Each joint of a camera gimbal needs an output shaft, 600 a year, that carries up to 2.5 kg about 170 mm ahead of the housing, at up to 10 g in a landing, and turns with 1.2 N m at peak. The pan joint carries 3.1 kg, but only 12 mm off its upright axis. From the housing's front face, forward positive, bearings of 17 x 30 x 7 mm lie at −8.7 to −1.7 and −33.2 to −26.2 mm with the motor's sleeve between them, whose keyway is 3.1 mm wide and reaches 10.5 mm from the axis; a magnet ring of 10 mm bore sits at −38.2 to −35.2, and the driven part lies on a face at 4.5 with four M3 screws on a 32 mm square. In two of the three joints a 2 mm stop pin stands 2 mm proud of the housing at 25.8 mm radius and must allow 335° of travel, a 4 mm locking screw passes at 21 mm radius, plugs of 7 x 2 mm pass along the axis, and the rim has to stay within 58 mm across. Seen from the front, and counted anticlockwise from the middle of one side of the screws' square, the locking screw stands at 68° and the stop pin runs from 30° to 365°.

Bending decides the material. At the front bearing 2.5 kg x 9.81 x 0.175 m = 4.3 N m; over 459 mm³, for 17 mm outside and 8 mm inside, that is 9 MPa for each g and 94 MPa at 10 g. Aluminium 7075 takes that easily. The 8 mm bore just passes the plugs.

I turn flange and shaft in one piece and cut both bearing seats in one chucking, so that they run true. A 20 mm shoulder stops the front bearing's inner ring, and a groove 1.1 mm wide behind the rear one takes a snap ring. A cross hole of 2.98 mm grips a 3 mm pin, through which the sleeve can drive the shaft: 1.2 N m at 8.5 mm radius is 141 N. In its keyway the pin has 0.1 mm of play, or about 0.6°, which would shake the picture, so the sleeve is bonded on the shaft as well. The end steps down to 9.95 mm for the magnet.

The 56 mm flange is 4 mm thick and runs 0.5 mm off the housing. Its underside has a 337° arc groove, 1.8 mm deep, which clears the stop pin by 0.3 mm and ends the travel.

The part in FreeCAD (millimetres):

```python
"""Joint shaft."""

import math

import FreeCAD as App
import Part
from FreeCAD import Vector


def corners(x, y, at=(0, 0)):
    return [(at[0] + sx * x, at[1] + sy * y) for sy in (-1, 1) for sx in (-1, 1)]


def polar(r, angle):
    return (r * math.cos(math.radians(angle)), r * math.sin(math.radians(angle)))


JOINT_D = 56
BEARING_BORE = 17
BEARING_W = 7
LIP_T = 1
SHAFT_D = BEARING_BORE + 0.01
STACK_Z = -11.7
STACK_L = 14
WAVE_H, RING_T, RING_GROOVE_D = 0.7, 1, 16.2
FRONT_BEARING_Z = -LIP_T - WAVE_H - BEARING_W
REAR_BEARING_Z = STACK_Z - STACK_L - 0.5 - BEARING_W
FLANGE_Z, FLANGE_T, SHOULDER_D, SHAFT_END, SHAFT_BORE = 0.5, 4, 20, -35.2, 8
FLANGE_TOP = FLANGE_Z + FLANGE_T
FLANGE_SCREWS = corners(16, 16)
MAGNET_BORE = 10
MAGNET_T = 3
DRIVE_PIN_D = 3
PIN_GRIP = 0.02
DRIVE_PIN_Z = STACK_Z - STACK_L / 2
STOP_R, STOP_GROOVE_W, STOP_GROOVE_DEEP, STOP_FROM, STOP_TO = 25.8, 2.6, 1.8, 29, 366
LEAD_IN = 0.3
LOCK_HOLE_D = 4.2
CAP_LOCK_R = 21
CAP_LOCK_ANGLE = 68
CAP_LOCK = polar(CAP_LOCK_R, CAP_LOCK_ANGLE)


def turned(profile):
    """A solid of revolution about z from (radius, z) points."""
    points = [Vector(r, 0, z) for r, z in profile]
    face = Part.Face(Part.makePolygon(points + points[:1]))
    return face.revolve(Vector(0, 0, 0), Vector(0, 0, 1), 360)


def rod(start, end, d):
    start, end = Vector(*start), Vector(*end)
    return Part.makeCylinder(d / 2, (end - start).Length, start, end - start)


def pins(places, d, z0, z1):
    return [rod((x, y, z0), (x, y, z1), d) for x, y in places]


def radial(angle, r0, r1, z, d):
    return rod((*polar(r0, angle), z), (*polar(r1, angle), z), d)


def arc_slot(r, width, start, end, z, depth):
    """A round-ended slot along an arc about z, from angle start to angle end."""
    def at(radius, angle):
        return Vector(*polar(radius, angle), z)

    def tip(angle, heading):
        return at(r, angle) + Vector(*polar(width / 2, heading), 0)

    inner, outer, middle = r - width / 2, r + width / 2, (start + end) / 2
    arcs = [
        Part.Arc(at(outer, start), at(outer, middle), at(outer, end)),
        Part.Arc(at(outer, end), tip(end, end + 90), at(inner, end)),
        Part.Arc(at(inner, end), at(inner, middle), at(inner, start)),
        Part.Arc(at(inner, start), tip(start, start - 90), at(outer, start)),
    ]
    face = Part.Face(Part.Wire([arc.toShape() for arc in arcs]))
    return face.extrude(Vector(0, 0, depth))


RING_Z = REAR_BEARING_Z - RING_T
RING_GROOVE = (REAR_BEARING_Z, RING_Z - 0.1)


def shaft_profile():
    r, bore, rim, spigot, shoulder, end = SHAFT_D / 2, SHAFT_BORE / 2, JOINT_D / 2, (MAGNET_BORE - 0.05) / 2, FRONT_BEARING_Z + BEARING_W, SHAFT_END - MAGNET_T
    return [(bore + 0.5, FLANGE_TOP), (rim - LEAD_IN, FLANGE_TOP), (rim, FLANGE_TOP - LEAD_IN), (rim, FLANGE_Z), (SHOULDER_D / 2, FLANGE_Z), (SHOULDER_D / 2, shoulder), (r, shoulder),
            (r, RING_GROOVE[0]), (RING_GROOVE_D / 2, RING_GROOVE[0]), (RING_GROOVE_D / 2, RING_GROOVE[1]), (r, RING_GROOVE[1]), (r, SHAFT_END + LEAD_IN), (r - LEAD_IN, SHAFT_END),
            (spigot, SHAFT_END), (spigot, end + LEAD_IN), (spigot - LEAD_IN, end), (bore + LEAD_IN, end), (bore, end + LEAD_IN), (bore, FLANGE_TOP - 0.5)]


def make_joint_shaft():
    shaft = turned(shaft_profile())
    shaft = shaft.cut(pins(FLANGE_SCREWS, 3, FLANGE_Z, FLANGE_TOP) + pins([CAP_LOCK], LOCK_HOLE_D, FLANGE_Z, FLANGE_TOP))
    shaft = shaft.cut(radial(0, 0, SHAFT_D / 2 + 1, DRIVE_PIN_Z, DRIVE_PIN_D - PIN_GRIP))
    # the stop pin runs in this groove
    shaft = shaft.cut(arc_slot(STOP_R, STOP_GROOVE_W, STOP_FROM, STOP_TO, FLANGE_Z, STOP_GROOVE_DEEP))
    return shaft.removeSplitter()


result = make_joint_shaft()
Part.show(result)
```
